A clevis carrying a spinning blade turns round a 0.5 mm nylon-jacketed leader, and the water pushes it rearward. Design the piece that it runs against. One goes at each end of the clevis, which makes 100,000 a year.

Take the leader's axis as datum. The clevis ends in a small tube, 0.9 mm inside and 1.6 mm outside, cut square to the axis. On the far side is a 7.6 mm plastic ball with a 1.4 mm bore. Your piece must enter neither bore, and must hold that ball at least 3 mm from the clevis. Keep it within 5 mm diameter, so that the blade's nose has room to swing.

The steady thrust is 0.5 N, with knocks of 10 N. Fresh water is the only lubricant. Friction decides how slowly the blade will still turn, and nothing may chafe the jacket.

Low friction asks for a hard, smooth surface that touches close to the axis. I use a 3.5 mm brass ball with a straight 1 mm hole. Against the flat end of the clevis's tube it touches only near the rim of that hole, about 0.5 mm from the axis, and then curves away.

The 1.6 mm tube can't enter the hole, and the ball can't enter the 1.4 mm bore behind it. Along the leader the bead measures 3.35 mm, which keeps the plastic ball back. The hole leaves 0.5 mm of clearance on the leader, so the bead can turn as well.

Brass wire can be cold headed to a ball with little waste, dimpled from both ends and pierced. Tumbling takes the burr off the hole's rims, which would otherwise cut the jacket. Nickel plating gives a smooth running face that resists fresh water.

CAD program (FreeCAD, mm):

```python
"""Bearing bead."""

import FreeCAD as App
import Part
from FreeCAD import Vector

BEARING_D = 3.5
BEARING_BORE = 1

bead = Part.makeSphere(BEARING_D / 2)
bore = Part.makeCylinder(BEARING_BORE / 2, 2 * BEARING_D, Vector(0, 0, -BEARING_D))

result = bead.cut(bore)
Part.show(result)
```
